Please design the upright of a leg for a welding fixture table. Heights are from the floor. A head plate is welded on top, with its underside at 747 mm. A foot plate is welded below, with its top at 64 mm; its outline will follow yours. An M16 levelling stem comes up through the foot plate on the leg's axis and ends at 100 mm.

M10 screws with 16 mm heads hold the head plate to the table. The nearest stand 60 mm to the side of the axis, and a key must reach them from below.

Count on 4.5 kN downward, which is half the loaded table on one leg. When the robot's carriage brakes, 320 N pushes the top sideways; it should move less than 0.5 mm. We need 900 a year.

The plates fix the length: 747 - 64 = 683 mm. Stock square tube in S235, sawn square at both ends, needs nothing more before welding.

Sway decides the section, not weight. A 70 x 70 x 4 mm tube has about 1,015 mm² of steel, so 4.5 kN gives 4.4 MPa. Sideways, the table holds the tube's top upright and the floor holds only the foot, so the 320 N has a lever of 747 mm. It bends the tube by F (747³ - 64³) / 3 E I = 0.29 mm, with I of about 721,000 mm⁴. The M16 stem below the foot plate adds up to 0.05 mm, so the top moves less than 0.35 mm. The bending stress in the tube is about 12 MPa.

The wall lies 35 mm from the axis and the screw heads begin at 52, which leaves 17 mm for the key. Inside, the 62 mm opening clears the levelling stem easily.

The model, in CadQuery:

```python
"""Leg tube, standing upright; z = 0 is its lower end, 64 mm above the floor."""

import cadquery as cq

PLATE = 12
LEG = 70
LEG_WALL = 4
LEG_Z = 52
LEG_HEAD_T = 8
LEG_SEAT_Z = 755
LEG_L = LEG_SEAT_Z - LEG_HEAD_T - LEG_Z - PLATE


def make_leg_tube():
    bore = (
        cq.Workplane("XY")
        .rect(LEG - 2 * LEG_WALL, LEG - 2 * LEG_WALL)
        .extrude(LEG_L)
        .edges("|Z")
        .fillet(LEG_WALL)
    )
    return (
        cq.Workplane("XY")
        .rect(LEG, LEG)
        .extrude(LEG_L)
        .edges("|Z")
        .fillet(2 * LEG_WALL)
        .cut(bore)
    )


result = make_leg_tube()
```
